This is the front length of a drone launcher's rail, along which a carriage runs at 15 m/s. All places are measured from its rear end, its centreline and its underside. There it butts against a rear length of 100 × 100 × 2 mm square tube, and two inner splice angles hold it with M6 screws: in the floor 20 mm from the end and 30 mm either side of centre, in each side 20 and 90 mm from the end and 74 mm up. A plain head tube of the same section is welded on at 1,195 mm. Rollers run on the top and bottom faces from 38 mm off centre to the edge, with flanges reaching 4 mm over the sides, and a cord block slides on the floor inside, on skids 32 to 45 mm off centre. The carriage shears the rail with up to 1.6 kN. The kit is carried by hand; 100 a year.

Matching the rear length settles the section: 100 × 100 × 2 square tube in 6063-T6, sawn to 1,195 mm. Plain, it would weigh 2.5 kg. Routed windows take out about 1 kg.

The windows are 72 mm high or wide, which leaves 14 mm along every corner. The rollers' tracks stay whole, and the block's skids keep a continuous strip to slide on.

The sides carry the shear, so each has single diagonals, 22 mm wide at 45°. At 1.6 kN a diagonal takes 800 / sin 45° = 1.1 kN. Being about 100 mm long, 2 mm thick and held at both ends, it buckles near 3.9 kN. Window corners there are rounded to 6 mm. Top and floor have crosses of 9 mm struts.

Near the joint the sides are left plain round the splice screws, whose holes are 6.6 mm.

The part in FreeCAD (millimetres):

```python
"""Front channel. y counts from the foot of the whole rail, so this length's rear end lies at y = 1550."""

import math
import FreeCAD as App
import Part
from FreeCAD import Vector

HANDS = (1, -1)  # right, left
CLEAR = {3: 3.4, 4: 4.5, 5: 5.5, 6: 6.6, 8: 8.2}  # ISO 273, but closer for M8


def sin(angle):
    return math.sin(math.radians(angle))


def tan(angle):
    return math.tan(math.radians(angle))


def shape(points, r):
    """A polygon with its corners rounded to r."""
    corners = [Vector(x, y, 0) for x, y in points]
    arcs = []
    for i, corner in enumerate(corners):
        back = (corners[i - 1] - corner).normalize()
        ahead = (corners[(i + 1) % len(corners)] - corner).normalize()
        half_angle = back.getAngle(ahead) / 2
        run = r / math.tan(half_angle)
        middle = corner + (back + ahead).normalize() * (r / math.sin(half_angle) - r)
        arcs.append((corner + back * run, middle, corner + ahead * run))
    edges = []
    for i, arc in enumerate(arcs):
        edges.append(Part.Arc(*arc).toShape())
        edges.append(Part.LineSegment(arc[2], arcs[(i + 1) % len(arcs)][0]).toShape())
    return Part.Face(Part.Wire(edges))


def oblong(x0, x1, y0, y1, r):
    return shape([(x0, y0), (x1, y0), (x1, y1), (x0, y1)], r)


RAIL_W = 100
RAIL_T = 2
RAIL_JOINT = 1550
HEAD_WELD = 2745
HALF, INSIDE = RAIL_W / 2, RAIL_W / 2 - RAIL_T
CELL_PITCH, CELL_L, CELL_H, TOP_STRUT, CELL_R = 140, 126, 72, 9, 3
SIDE_STRUT, SIDE_LEAN, SIDE_R = 22, 45, 6  # the diagonals in the sides, and their windows' corners
FRONT_RAIL = (RAIL_JOINT, HEAD_WELD, 1770, 6, 7)
TOP_WINDOWS = [(1562, 1660), (1674, 1756)]
SPLICE_NEAR, SPLICE_FAR, SPLICE_X, SPLICE_Z = 20, 90, 30, 74  # the screws: from the joint; in the floor; in the sides
SPLICE_FLOOR_SCREWS = [(hand * SPLICE_X, RAIL_JOINT + SPLICE_NEAR) for hand in HANDS]
SPLICE_SIDE_SCREWS = [(RAIL_JOINT + y, SPLICE_Z) for y in (SPLICE_NEAR, SPLICE_FAR)]

# Windows are drawn with x along the rail
FLAT = App.Placement(Vector(0, 0, 0), App.Rotation(Vector(0, 0, 1), 90))
UPRIGHT = App.Placement(Vector(-HALF, 0, HALF), App.Rotation(Vector(1, 1, 1), 120))


def triangles(length, high, strut):
    """The windows of one lattice cell, about its middle."""
    a, b = length / 2, high / 2
    along, up = (strut / 2 * math.hypot(length, high) / side for side in (high, length))
    windows = [[(along - a, b), (a - along, b), (0, up)], [(a, b - up), (a, up - b), (along, 0)]]
    return [shape([(k * x, k * y) for x, y in window], CELL_R) for window in windows for k in HANDS]


def side_windows():
    """The windows of one cell in the rail's side, about its middle. They are short along the chords, where the rollers run."""
    a, b, along = CELL_L / 2, CELL_H / 2, SIDE_STRUT / 2 / sin(SIDE_LEAN)
    window = [(along - b / tan(SIDE_LEAN), b), (a, b), (a, -b), (along + b / tan(SIDE_LEAN), -b)]
    return [shape([(k * x, k * y) for x, y in window], SIDE_R) for k in HANDS]


def lattice(cell, start, count):
    """Cell by cell, the windows of two opposite faces, as prisms right across the rail."""
    return [window.translated(Vector(start + k * CELL_PITCH + CELL_L / 2, 0, 0)).extrude(Vector(0, 0, RAIL_W))
            for k in range(count) for window in cell]


rear, front, first_cell, side_cells, top_cells = FRONT_RAIL
length = front - rear

tube = Part.makeBox(RAIL_W, length, RAIL_W, Vector(-HALF, rear, 0))
tube = tube.cut(Part.makeBox(2 * INSIDE, length, 2 * INSIDE, Vector(-INSIDE, rear, RAIL_T)))

# Top and floor
openings = lattice(triangles(CELL_L, CELL_H, TOP_STRUT), first_cell, top_cells)
for y0, y1 in TOP_WINDOWS:
    window = oblong(y0, y1, -CELL_H / 2, CELL_H / 2, CELL_R)
    openings.append(window.translated(Vector(0, 0, RAIL_W - RAIL_T)).extrude(Vector(0, 0, RAIL_T)))
openings = [opening.transformed(FLAT.toMatrix()) for opening in openings]
openings += [Part.makeCylinder(CLEAR[6] / 2, RAIL_T, Vector(x, y, 0)) for x, y in SPLICE_FLOOR_SCREWS]
channel = tube.cut(openings)

# Both sides
openings = [opening.transformed(UPRIGHT.toMatrix()) for opening in lattice(side_windows(), first_cell, side_cells)]
openings += [Part.makeCylinder(CLEAR[6] / 2, RAIL_W, Vector(-HALF, y, z), Vector(1, 0, 0)) for y, z in SPLICE_SIDE_SCREWS]
channel = channel.cut(openings)

result = channel
Part.show(result)
```
